The last axis of a welding robot turns through one gear pair; you have the driving gear. All stations are from the shoulder of the gearbox's output shaft.

The shaft is 14 mm in diameter and 15.7 mm long, with a fixed 5 mm key to 9.1 mm radius and an M4 thread in its end. The driven ring gear has 88 teeth, module 1, 20°, lies between 6 and 16 mm, and its axis is 78 mm away. The case gives a 72 mm round pocket from 4 to 17 mm, with a 64 mm hole behind it. The cover in front has a recess of 20 mm diameter, 4 mm deep, on your axis.

The ring gear sees 13 N m rated and 30 N m peak, reversing, in grease at about 130 rpm on your shaft. Play in the mesh shows at the welding wire: allow 0.03 mm. We make 400 robots a year, with one such gear each.

A 78 mm centre distance at module 1 means 68 teeth, with a 70 mm tip diameter that clears the pocket by 1 mm.

At peak the tooth force is 30 / 0.044 = 680 N. On a 10 mm face that is about 160 MPa in bending. Steel 42CrMo4, bought tempered to 30 HRC, carries it unhardened. That matters for the play: no quench moves the teeth after cutting. The gear is finish-hobbed on its own bore, with 0.015 mm taken off the teeth, half of the allowance.

The gear sits 6 mm off the shoulder, so a hub of 28 x 6 mm fills the gap and lengthens the keyway to 16 mm. The key then sees about 100 MPa: 23 N m at 7 mm radius, over 2.1 x 15.7 mm. The front face stands 0.3 mm beyond the shaft's end, so an M4 screw and washer clamp the gear and not the shaft.

The model, in build123d:

```python
"""J6 pinion. z = 0 is the back face of the teeth, 6 mm in front of the shaft's shoulder, and +z points to the cover.

J6_GEAR_X counts from the wrist's own origin; only the difference of its two stations, the face width, is used here.
"""

import math
from functools import cache
from build123d import *

J6_MODULE, J6_TEETH, J6_GEAR_X = 1, (68, 88), (207, 217)
GEARHEAD_SHAFT = 14
GEARHEAD_KEY = 5
J6_HUB = 6
J1_MODULE = 1.25
BACKLASH = {J1_MODULE: 0.03, J6_MODULE: 0.015}  # off the teeth of each gear of a pair
WAY = {"+X": Vector(1, 0, 0), "-X": Vector(-1, 0, 0), "+Y": Vector(0, 1, 0), "-Y": Vector(0, -1, 0), "+Z": Vector(0, 0, 1), "-Z": Vector(0, 0, -1)}


def across(axis, station):
    return {"X": Plane.YZ.offset(station), "Y": Plane.XZ.offset(-station), "Z": Plane.XY.offset(station)}[axis[-1]]


def corners(u0, u1, v0, v1, r=0):
    return [(u0, v0, r), (u1, v0, r), (u1, v1, r), (u0, v1, r)]


def anticlockwise(points):
    return sum(a[0] * b[1] - b[0] * a[1] for a, b in zip(points, points[1:] + points[:1])) > 0


def outline(points, bevel=False):
    """A sketch through the corners, each rounded (or chamfered) by its third number."""
    points = points if anticlockwise(points) else points[::-1]
    with BuildSketch() as sketch:
        Polygon(*[p[:2] for p in points], align=None)
        for u, v, size in [p for p in points if p[2:] and p[2]]:
            (chamfer if bevel else fillet)(sketch.vertices().sort_by_distance((u, v, 0))[0], size)
    return sketch.sketch


def shape_of(*parts):
    """One sketch of outlines and of circles (diameter, centre)."""
    with BuildSketch() as sketch:
        for part in parts:
            if isinstance(part, tuple):
                with Locations(part[1][:2]):
                    Circle(part[0] / 2)
            else:
                add(outline(part) if isinstance(part, list) else part)
    return sketch.sketch


def prism(axis, span, *parts, edge=0):
    """A sketch extruded over a span, with the edges of both ends rounded."""
    with BuildPart() as body:
        extrude(across(axis, span[0]) * shape_of(*parts), span[1] - span[0], dir=WAY["+" + axis])
        if edge:
            ends = body.edges().group_by(getattr(Axis, axis))
            fillet(ends[0] + ends[-1], edge)
    return body.part


def revolved(profile):
    return solid_of_revolution(tuple(profile))


@cache
def solid_of_revolution(profile):
    with BuildPart() as body:
        revolve(Plane.XZ * outline([(p[0] / 2, *p[1:]) for p in profile], bevel=True), Axis.Z)
    return body.part


def pocket(axis, span, *parts, edge=0):
    add(prism(axis, span, *parts, edge=edge), mode=Mode.SUBTRACT)


def gear_outline(module, teeth):
    """Involute teeth of 20 degrees, with a tooth on +x."""
    pitch_r, pressure = module * teeth / 2, math.radians(20)
    base_r, root_r, tip_r = pitch_r * math.cos(pressure), pitch_r - 1.25 * module, pitch_r + module
    foot_r = max(base_r, root_r)

    def flank(tooth, side, r):
        roll = math.acos(min(base_r / r, 1))
        half = (math.pi * module / 2 - BACKLASH[module]) / 2 / pitch_r + math.tan(pressure) - pressure - math.tan(roll) + roll
        turn = 2 * math.pi * tooth / teeth + side * half
        return r * math.cos(turn), r * math.sin(turn)

    edges = []
    for k in range(teeth):
        for side in (-1, 1):
            edges.append(Edge.make_three_point_arc(*[flank(k, side, r) for r in (foot_r, (foot_r + tip_r) / 2, tip_r)]))
            if foot_r > root_r:
                edges.append(Edge.make_line(flank(k, side, root_r), flank(k, side, foot_r)))
        edges += [Edge.make_line(flank(k, -1, tip_r), flank(k, 1, tip_r)), Edge.make_line(flank(k, 1, root_r), flank(k + 1, -1, root_r))]
    return Face(Wire(edges))


def cut_teeth(module, teeth, span):
    with BuildSketch(mode=Mode.PRIVATE) as gaps:
        Circle(module * (teeth / 2 + 2))
        add(gear_outline(module, teeth), mode=Mode.SUBTRACT)
    pocket("Z", span, gaps.sketch)


def tip_d(module, teeth):
    return module * (teeth + 2)


def keyway_top(bore, key):
    return bore / 2 + key * 0.4 + 0.2


def cut_keyway(bore, key, span):
    pocket("Z", span, corners(0, keyway_top(bore, key), -key / 2, key / 2))


J6_FACE = J6_GEAR_X[1] - J6_GEAR_X[0]
J6_PINION = [(GEARHEAD_SHAFT, -J6_HUB, 0.5), (28, -J6_HUB, 0.5), (28, 0), (tip_d(J6_MODULE, J6_TEETH[0]), 0), (tip_d(J6_MODULE, J6_TEETH[0]), J6_FACE),
             (GEARHEAD_SHAFT, J6_FACE, 0.5)]

with BuildPart() as pinion:
    add(revolved(J6_PINION))
    cut_keyway(GEARHEAD_SHAFT, GEARHEAD_KEY, (-J6_HUB, J6_FACE))
    cut_teeth(J6_MODULE, J6_TEETH[0], (0, J6_FACE))

result = pinion.part
```
